Structural floor of a SCARA robot's outer arm. Datum: elbow axis and reducer seat; tool axis at x = −175, mm.
- Reducer from below: body 62, twelve M3 on a 71 circle.
- Ball spline from above at the tool axis: seat z 18, bore 48, six M4 on a 56 circle.
- Ball-screw housing at x −127, z 38: M4 at (−127, ±26), (−146, ±26); 3 mm dowels at (−136.5, ±26). Screw and tool axes stay 48 apart.
- Belt-drive plates, z 38, M4: (−112.6, 51.9), (−123.2, 41.6), (−67.9, −3.2), (−54.8, −4); (−56, −22), (−114, −42), (−56, −46); (−3, 43.3), (−14, 53.3), (−48, 11.3). Pulleys and belts hang below them, down to z 18: from the ball screw to (−85, −34), and from (−88.8, 25.5) to (−41, 38.3). The screws in these four shafts' ends, on washers 15 across, reach down to z 13.8.
- Cable box: M4 at (44, ±25.5), (72, ±25.5), z 41.
- M10 stop pin below, x −94, seat z 2.
- Elbow's origin sensor, M8 × 1, from below at (−31.6, −48.6).
- Earth lead, z 38: M4 at (14, 49).
- Junction board, z 38: M3 at (−14.5, −46), (30.5, −46).
- Clips for the roll sensor's lead, z 25.5: M3 at (−195.5, ±35.5), (−138, −40), (−46, −50.5). A wall at y −50.5 keeps the lead off the ball screw's belt.
- A cover, 138 wide, closes on a rim at z 23: M3 at (−171.7, ±49.3), (68.3, ±50.2). The stub of its gate, at (81.2, 39.6), needs a pocket 0.8 deep.
- Within 120 of the elbow, stay above z −2.
- Tool load 120 N down, 80 N sideways; elbow torque 34 N m.
- 3,650 a year, light

So many seats at different heights on one light floor call for a die casting, in A380. Machining is left to the seats and holes.

The floor is 4.5 mm thick in a 5 mm wall, but a tray that shallow would sag between elbow and tool. Under the cover there is height to spare, so the flanks rise inside it as two beams to z 34. Webs 2.5 mm thick at the top tie the beams, the screw posts and a collar round the elbow's hub together.

The drive plates stand on tapered posts, about 8 mm across at the top and all milled to one height. The spline's bore and the dowel holes are finished in one set-up, which holds the 48 mm.

The spline reaches below the floor, so a conical boss surrounds it, cored out to keep the walls even. The stop pin has its own boss with a thread 14.5 mm long. Outer walls have 2° of draft.

CAD program (build123d, mm):

```python
"""Frame. The elbow's axis is at x = y = 0; z is the height above the robot's table, so that the reducer's seat, z 0 in the brief, lies at 182."""

import functools
import math
from types import SimpleNamespace as Sizes
from build123d import *

def slope(angle):
    return math.tan(math.radians(angle))


def polar(r, angle, about=(0, 0)):
    return about[0] + r * math.cos(math.radians(angle)), about[1] + r * math.sin(math.radians(angle))


def circle_of(r, count, first=0, about=(0, 0)):
    return [polar(r, first + 360 * k / count, about) for k in range(count)]


def mirrored(spots):
    return [(x, side * y) for x, y in spots for side in (-1, 1)]


def level(spots, z):
    return [(x, y, z) for x, y in spots]


def both_sides(circles):
    """A half outline, listed from +x to -x on the +y side, completed by its mirror image."""
    return [*circles, *((x, -y, r) for x, y, r in circles[::-1] if abs(y) > 1e-6)]


def outline(circles, inset=0):
    """The face inside a string drawn anticlockwise round circles (x, y, r); it runs outside those with a negative r."""
    circles = [(x, y, r - inset) for x, y, r in circles]
    pairs = list(zip(circles, circles[1:] + circles[:1]))
    leans = [max(-1, min(1, round((a[2] - b[2]) / math.dist(a[:2], b[:2]), 11))) for a, b in pairs]
    normals = [math.degrees(math.atan2(b[1] - a[1], b[0] - a[0]) - math.acos(lean)) for (a, b), lean in zip(pairs, leans)]
    edges = []
    for k, (a, b) in enumerate(pairs):
        sweep = (normals[k] - normals[k - 1]) % 360 - 360 * (a[2] < 0)
        edges.append(Edge.make_three_point_arc(*(polar(a[2], normals[k - 1] + sweep * t, a) for t in (0, 0.5, 1))))
        start, end = polar(a[2], normals[k], a), polar(b[2], normals[k], b)
        if math.dist(start, end) > 1e-4:
            edges.append(Edge.make_line(start, end))
    return Face(Wire(edges))


def oblong(x0, x1, y0, y1, r):
    return [(x1 - r, y1 - r, r), (x0 + r, y1 - r, r), (x0 + r, y0 + r, r), (x1 - r, y0 + r, r)]


def drafted(face, start, end, draft):
    """A prism over face from height start to end that narrows by draft on its way."""
    prism = Solid.extrude(face.moved(Pos(0, 0, start)), (0, 0, end - start))
    walls = [f for f in prism.faces() if abs(f.normal_at().Z) < 0.5]
    return prism.draft(walls, Plane((0, 0, start), z_dir=(0, 0, end - start)), draft)


def across(face, half=150):
    """A side view (x, z) drawn right through the piece."""
    return Solid.extrude(Plane.XZ.offset(-half) * face, (0, -2 * half, 0))


def turned(*points):
    """The solid that the half section (r, z) sweeps about z."""
    with BuildPart() as body:
        with BuildSketch(Plane.XZ):
            Polygon(*(p for p, q in zip(points, points[1:] + points[:1]) if math.dist(p, q) > 1e-9), align=None)
        revolve(axis=Axis.Z)
    return body.solid()


def peg(r, start, end, draft):
    """A round boss or core pin of radius r at height start that narrows by draft toward end."""
    return turned((0, start), (r, start), (r - abs(end - start) * slope(draft), end), (0, end))


PITCH, BOSS_R = {3: 0.5, 4: 0.7, 5: 0.8, 10: 1.5}, 4
LEAD_IN, EDGE = 0.5, 0.3
STOCK = 0.5
UP, DOWN = (Align.CENTER, Align.CENTER, Align.MIN), (Align.CENTER, Align.CENTER, Align.MAX)
FLIP = (180, 0, 0)


def bore(d, depth, lead=LEAD_IN):
    """A seat with its lead-in, from z = 0 down."""
    return turned((0, 0), (d / 2 + lead, 0), (d / 2, -lead), (d / 2, -depth), (0, -depth))


def drill_depth(m, depth):
    return depth + 2 * PITCH[m]


def tapped(m, depth):
    """A blind thread with the rest of its drilled hole, from z = 0 down."""
    core, end = (m - PITCH[m]) / 2, drill_depth(m, depth)
    return turned((0, 0), (m / 2, 0), (m / 2, -depth), (core, -depth), (core, -end), (0, -end - core / slope(59)))


def belt_centres(drive):
    """The distance between the pulleys at which the belt is taut."""
    r1, r2 = (n * drive.pitch / math.tau for n in drive.pulleys)
    c = drive.teeth * drive.pitch / 3
    for _ in range(30):
        a = math.asin((r1 - r2) / c)
        c = (drive.teeth * drive.pitch - r1 * (math.pi + 2 * a) - r2 * (math.pi - 2 * a)) / (2 * math.cos(a))
    return c


OUTER_LINK = 175
QUILL = (-OUTER_LINK, 0)
GEAR_17 = Sizes(flange=79, circle=71, body=62, depth=27, pitch=43.2, width=6.5, inner_circle=54, output=46, output_circle=34)
GEAR_SCREWS = 12
DOWEL_D = 3
DOWEL_IN = 5
SENSOR_D = 8
SENSOR_R = 58
STOP = Sizes(d=8, nose=11.5, root=0.6, flange=18, flange_t=2, m=10, shank=14, relief=(7.7, 3), key=4, key_depth=4)
STOP_BOSS_R = 9.5
ELBOW_SEAT = 182
FRAME_UNDER, SEAM, FRAME_DRAFT = 184.5, 205, 2
NOSE_R, FLANK_R, HALF_WIDTH = 49, 450, 69
COVER_DRAFT = 2
COVER_EDGE = 19
COVER_HEEL_X = 82
COVER_HEEL_LEAN = 9
COVER_WALL, FRAME_WALL, FRAME_FLOOR, HUB_TOP, RIB_TOP = 3, 5, 189, 189.5, 194.5
NOSE = (*QUILL, NOSE_R)
FLANK = (QUILL[0] + math.sqrt((FLANK_R - NOSE_R) ** 2 - (FLANK_R - HALF_WIDTH) ** 2), HALF_WIDTH - FLANK_R, FLANK_R)
HEEL_X = COVER_HEEL_X - COVER_EDGE / math.cos(math.radians(COVER_HEEL_LEAN))
HEEL = (HEEL_X, FLANK[1] + math.sqrt((FLANK_R - COVER_EDGE) ** 2 - (HEEL_X - FLANK[0]) ** 2), COVER_EDGE)
COVER_PLAN = both_sides([(*polar(FLANK_R - 20, 68, FLANK), 20), FLANK, NOSE])
GROOVE_R = 3
SCREW_INSET = 2.8
GROOVES = [Sizes(on=FLANK, at=105.8, front=12, rear=45), Sizes(on=HEEL, at=70, front=30, rear=12)]
COVER_SCREWS = mirrored([polar(g.on[2] - SCREW_INSET, g.at, g.on) for g in GROOVES])
GATE_ANGLE, COVER_GATE_W, GATE_POCKET_DEPTH = 14, 6, 0.8
COVER_GATE = Pos(*polar(COVER_EDGE, GATE_ANGLE, HEEL), SEAM) * Rot(0, 0, GATE_ANGLE)
GATE_POCKET = oblong(-COVER_WALL - 1, COVER_GATE_W, -COVER_GATE_W / 2 - 1, COVER_GATE_W / 2 + 1, 1)
NOSE_BOSS, NOSE_UNDER, HUB_R, RIB_END = (39, 31), 176, 44.5, 40
WEDGE_UNDER = 169
LUG_X = -94
LUG_SEAT = 184
LUG_PAD_R = 10.5
LUG_BOSS_TOP = 198.5
ELBOW_SENSOR, SENSOR_BOSS = polar(SENSOR_R, 237), (181, 192)
BOX_X = 100
BOX_HALF = 34
BOX_TOP = 254.5
BOX_T = 1.5
STANDOFF_L, STANDOFFS = 30, mirrored([(44, 25.5), (72, 25.5)])
TAB = (BOX_X - 2.5, BOX_HALF - 2, 4)
TAB_ROOT = (HEEL[0] + math.sqrt((COVER_EDGE + 4) ** 2 - (BOX_HALF + 6 - HEEL[1]) ** 2), BOX_HALF + 6, -4)
FRAME_PLAN = both_sides([TAB, TAB_ROOT, HEEL, FLANK, NOSE])
TRAY_PLAN = both_sides([(BOX_X - 8.5, BOX_HALF - 8, 10), (HEEL[0] + 21, BOX_HALF + 6, -4), HEEL, FLANK, NOSE])
GT_3 = dict(pitch=3, back=0.89, land=0.38, tooth=((0.33, 1.1), (0.72, 0.74), (1.02, 0)))
LIFT_BELT = Sizes(**GT_3, width=9, teeth=60, pulleys=(24, 24), angle=-39)
ROLL_BELT_1 = Sizes(**GT_3, width=9, teeth=73, pulleys=(56, 20), angle=15)
ROLL_BELT_2 = Sizes(**GT_3, width=15, teeth=113, pulleys=(80, 20), angle=16.5)
SCREW = (QUILL[0] + 48, 0)
IDLER = polar(belt_centres(ROLL_BELT_2), ROLL_BELT_2.angle, QUILL)
LIFT_MOTOR = polar(belt_centres(LIFT_BELT), LIFT_BELT.angle, SCREW)
ROLL_MOTOR = polar(belt_centres(ROLL_BELT_1), ROLL_BELT_1.angle, IDLER)
POST_R = 4
POST_TOP = 220
POST_THREAD = 9.5
WEB_TOP = 210
SCREW_EARS, SCREW_DOWELS = mirrored([(0, 26), (-19, 26)]), mirrored([(-9.5, 26)])
IDLER_EARS = [polar(35.5, 132), polar(38, 155), polar(35.5, 306), polar(45, 319)]
LIFT_EARS, ROLL_EARS = [(29, 12), (-29, -8), (29, -12)], [(38, 5), (27, 15), (-7, -27)]
BOARD = (8, -46)
BOARD_HOLES = [(-22.5, 0), (22.5, 0)]
CLIP = Sizes(lead=2.5, t=1, width=7, reach=7, z=207.5)
CLIPS = [(polar(41, 120, QUILL), -60), (polar(41, 240, QUILL), 60), ((-138, -40), -100), ((-46, -50.5), -90)]
GUARD_Y, GUARD_TOP = -50.5, 214
EARTH_POST = (14, 49)


def around(centre, spots):
    return [(centre[0] + x, centre[1] + y) for x, y in spots]


SCREW_POSTS, DOWEL_POSTS, IDLER_POSTS = around(SCREW, SCREW_EARS), around(SCREW, SCREW_DOWELS), around(IDLER, IDLER_EARS)
LIFT_POSTS, ROLL_POSTS = around(LIFT_MOTOR, LIFT_EARS), around(ROLL_MOTOR, ROLL_EARS)
BOARD_POSTS, STANDOFF_FOOT = around(BOARD, BOARD_HOLES), BOX_TOP - BOX_T - STANDOFF_L
SPLINE = Sizes(nut=36, low=181, high=223, ring=48, ring_low=185, seat=200, flange=64, flange_t=6, thread=7.5, screws=circle_of(28, 6, 30))
TENSION_POSTS = IDLER_POSTS + LIFT_POSTS + ROLL_POSTS
FRAME_POSTS = ([(spot, POST_TOP, 4) for spot in [*SCREW_POSTS, *TENSION_POSTS, EARTH_POST]] + [(spot, POST_TOP, 3) for spot in BOARD_POSTS]
               + [(spot, STANDOFF_FOOT, 4) for spot in STANDOFFS] + [(spot, CLIP.z, 3) for spot, _ in CLIPS])
SPLINE_LUGS = around(QUILL, SPLINE.screws)
FRAME_RIBS = [(SPLINE_LUGS[0], SCREW_POSTS[3]), (SCREW_POSTS[1], ROLL_POSTS[2]), (SPLINE_LUGS[5], SCREW_POSTS[2]), (SCREW_POSTS[0], LIFT_POSTS[0]),
              (SPLINE_LUGS[1], COVER_SCREWS[1]), (SPLINE_LUGS[4], COVER_SCREWS[0]), ((-104, -62), (-104, 62)), ((RIB_END, 0), (BOX_X - 4, 0))]
BEAM_SIDE, BEAM_INSETS = [(-160, FRAME_UNDER), (40, FRAME_UNDER), (38, SEAM), (20, 216), (-135, 216), (-158, SEAM)], (3.8, 6.6)
HUB_COLLAR = (39, 42)
FRAME_WEBS = [([SCREW_POSTS[2], SCREW_POSTS[0], LIFT_POSTS[1], (-114, -59)], SEAM),
              ([SCREW_POSTS[3], SCREW_POSTS[1], *IDLER_POSTS[1::-1], (-112, 59)], WEB_TOP),
              ([polar(RIB_END, 204), *LIFT_POSTS[::2], (-62, -63)], SEAM), ([polar(RIB_END, 186), *IDLER_POSTS[:1:-1]], WEB_TOP),
              ([polar(RIB_END, 167), ROLL_POSTS[2]], WEB_TOP), ([polar(RIB_END, 118), (-32, 63)], SEAM), ([polar(RIB_END, 250), (-15, -62)], SEAM),
              ([LIFT_POSTS[1], (LIFT_MOTOR[0] - 10, GUARD_Y), (LIFT_MOTOR[0] + 12, GUARD_Y), LIFT_POSTS[2]], GUARD_TOP),
              ([LIFT_POSTS[2], CLIPS[3][0]], SEAM),
              *(([polar(RIB_END, side * 55), (34, side * 55)], SEAM) for side in (-1, 1))]


@functools.cache
def frame_tray():
    """The room in the frame, less its ribs and bosses"""
    with BuildPart() as tray:
        add(drafted(outline(TRAY_PLAN, FRAME_WALL - 3 * slope(FRAME_DRAFT)), SEAM + 3, FRAME_FLOOR, FRAME_DRAFT))
        fillet(tray.faces().sort_by(Axis.Z)[0].edges(), 1.5)
        with Locations(QUILL):  # the nose boss is cored out round the ball spline's seat
            add(turned((0, FRAME_FLOOR), (0, SPLINE.low), (NOSE_BOSS[1] - 0.5, SPLINE.low), (NOSE_BOSS[0] + 1, FRAME_FLOOR)))
            add(peg(SPLINE.ring / 2 + 3, SPLINE.seat + STOCK, NOSE_UNDER, -1.2), mode=Mode.SUBTRACT)
            with Locations(*SPLINE.screws):
                add(peg(BOSS_R, SPLINE.seat + STOCK, NOSE_UNDER, -1.2), mode=Mode.SUBTRACT)
            add(drafted(outline(oblong(-31.8, -27.6, -6, 6, 1.5)), SPLINE.low + 3, NOSE_UNDER + 1, 3))
        with Locations(*COVER_SCREWS):
            add(peg(5, SEAM, FRAME_UNDER, -2), mode=Mode.SUBTRACT)
        for a, b in FRAME_RIBS:
            add(drafted(outline([(*a, 1.5), (*b, 1.5)]), RIB_TOP, NOSE_UNDER, -2.5), mode=Mode.SUBTRACT)
        add(peg(HUB_R - 3, HUB_TOP, FRAME_UNDER, -10), mode=Mode.SUBTRACT)
        with Locations((LUG_X, 0)):
            add(peg(STOP_BOSS_R, LUG_BOSS_TOP, FRAME_UNDER, -1.5), mode=Mode.SUBTRACT)
            add(peg((STOP.m - PITCH[STOP.m]) / 2 - 0.2, LUG_BOSS_TOP, LUG_SEAT - STOCK, 2))
    return tray.part


def frame_beams():
    low, top = FRAME_UNDER + 1, BEAM_SIDE[3][1]
    with BuildPart() as beams:
        add(drafted(outline(COVER_PLAN, BEAM_INSETS[0] - (SEAM - low) * slope(COVER_DRAFT)), low, top, COVER_DRAFT))
        add(drafted(outline(COVER_PLAN, BEAM_INSETS[1]), top, low, 1), mode=Mode.SUBTRACT)
        add(across(Face(Wire.make_polygon(BEAM_SIDE))), mode=Mode.INTERSECT)
    return beams.solids()


def gate_pocket():
    return COVER_GATE * drafted(outline(GATE_POCKET), 0, -GATE_POCKET_DEPTH, 10)


@functools.cache
def frame_casting():
    with BuildPart() as frame:
        add(drafted(outline(FRAME_PLAN), SEAM, FRAME_UNDER, FRAME_DRAFT))
        fillet(frame.faces().sort_by(Axis.Z)[0].edges(), 1.5)
        with BuildPart() as lip:  # locates the cover
            add(drafted(outline(COVER_PLAN, COVER_WALL + 0.4), SEAM, SEAM + 2.5, 5))
            split(bisect_by=Plane((HEEL_X - 6, 0, SEAM), z_dir=(1, 0, 0.1)), keep=Keep.BOTTOM)
            with Locations(*COVER_SCREWS):
                add(peg(GROOVE_R + COVER_WALL + 4, SEAM, SEAM + 3, -5), mode=Mode.SUBTRACT)
        with Locations(QUILL):
            add(turned((0, FRAME_UNDER), (NOSE_BOSS[0], FRAME_UNDER), (NOSE_BOSS[1], NOSE_UNDER), (0, NOSE_UNDER)))
            with BuildPart(mode=Mode.PRIVATE) as wedge:
                add(drafted(outline(oblong(-37, -20.5, -9, 9, 2)), FRAME_UNDER, WEDGE_UNDER, 3))
                split(bisect_by=Plane((-26, 0, WEDGE_UNDER), z_dir=(1, 0, 0.9)))
            with BuildPart(mode=Mode.PRIVATE) as fin:
                add(drafted(outline(oblong(NOSE_BOSS[1] - 4, 52, -2.5, 2.5, 2)), FRAME_UNDER, NOSE_UNDER + 0.5, 3))
                split(bisect_by=Plane((44, 0, NOSE_UNDER), z_dir=(-1, 0, 0.8)))
            add([wedge.part, fin.part])
        add(peg(HUB_R, FRAME_UNDER, ELBOW_SEAT - STOCK, 10))
        with Locations((LUG_X, 0)):
            add(peg(LUG_PAD_R, FRAME_UNDER, LUG_SEAT - STOCK, 45))
        with Locations(ELBOW_SENSOR):
            add(peg(8, FRAME_UNDER, SENSOR_BOSS[0], 30))
        add([frame_tray(), gate_pocket()], mode=Mode.SUBTRACT)
        with Locations(ELBOW_SENSOR):
            add(peg(8, SENSOR_BOSS[1], FRAME_UNDER + 1, -3))
            add(peg(SENSOR_D / 2 - 0.8, *SENSOR_BOSS[::-1], 3), mode=Mode.SUBTRACT)
        for spot, top, _ in FRAME_POSTS:
            with Locations(spot):
                add(peg(POST_R, top + STOCK, FRAME_UNDER + 1, -1))
        with Locations(*DOWEL_POSTS):
            add(peg(POST_R - 0.5, POST_TOP + STOCK, FRAME_UNDER + 1, -1))
        add(frame_beams())
        add(peg(HUB_COLLAR[1], WEB_TOP, FRAME_UNDER + 1, -1.2) - peg(HUB_COLLAR[0], WEB_TOP, FRAME_UNDER + 1, 1.2))
        for corners, top in FRAME_WEBS:
            for a, b in zip(corners, corners[1:]):
                add(drafted(outline([(*a, 1.25), (*b, 1.25)]), top, FRAME_UNDER + 1, -1.2))
        with Locations(QUILL):
            add(peg(SPLINE.ring / 2 - 0.4, SPLINE.seat + STOCK, SPLINE.low + 1, 1.2), mode=Mode.SUBTRACT)
            add(peg(SPLINE.nut / 2 + 1.8, SPLINE.low + 1, NOSE_UNDER, 3), mode=Mode.SUBTRACT)
        add(peg(GEAR_17.body / 2 - 0.4, HUB_TOP, ELBOW_SEAT - STOCK, 2), mode=Mode.SUBTRACT)
    return frame.part


with BuildPart() as frame:
    add(frame_casting())
    with Locations((0, 0, ELBOW_SEAT)):
        Cylinder(HUB_R + 1, STOCK, align=DOWN, mode=Mode.SUBTRACT)
        add(bore(GEAR_17.body, HUB_TOP - ELBOW_SEAT), rotation=FLIP, mode=Mode.SUBTRACT)
        with PolarLocations(GEAR_17.circle / 2, GEAR_SCREWS):
            Cylinder(1.5, HUB_TOP - ELBOW_SEAT, align=UP, mode=Mode.SUBTRACT)
    with Locations((LUG_X, 0, LUG_SEAT)):  # spot face and M10 for the stop pin
        Cylinder(LUG_PAD_R, STOCK, align=DOWN, mode=Mode.SUBTRACT)
        Cylinder(STOP.m / 2, LUG_BOSS_TOP - LUG_SEAT, align=UP, mode=Mode.SUBTRACT)
    with Locations((*QUILL, SPLINE.seat)):
        Cylinder(SPLINE.flange / 2 + 1.5, STOCK, align=UP, mode=Mode.SUBTRACT)
        add(bore(SPLINE.ring, SPLINE.seat - SPLINE.low - 1), mode=Mode.SUBTRACT)
        with Locations(*SPLINE.screws):
            add(tapped(4, SPLINE.thread), mode=Mode.SUBTRACT)
    for spot, top, m in FRAME_POSTS:
        with Locations((*spot, top)):
            Cylinder(POST_R + 0.5, STOCK, align=UP, mode=Mode.SUBTRACT)
            add(tapped(m, POST_THREAD), mode=Mode.SUBTRACT)
    with Locations(*level(DOWEL_POSTS, POST_TOP)):  # 3 H7, reamed in one set-up with the ball spline's bore
        Cylinder(POST_R + 0.5, STOCK, align=UP, mode=Mode.SUBTRACT)
        add([bore(DOWEL_D, DOWEL_IN, EDGE), bore(DOWEL_D - 0.2, DOWEL_IN + 1, EDGE)], mode=Mode.SUBTRACT)
    with Locations(*level(COVER_SCREWS, SEAM)):
        add(tapped(3, 8), mode=Mode.SUBTRACT)
    with Locations((*ELBOW_SENSOR, SENSOR_BOSS[1])):
        Cylinder(SENSOR_D / 2, SENSOR_BOSS[1] - SENSOR_BOSS[0], align=DOWN, mode=Mode.SUBTRACT)

result = frame.part
```
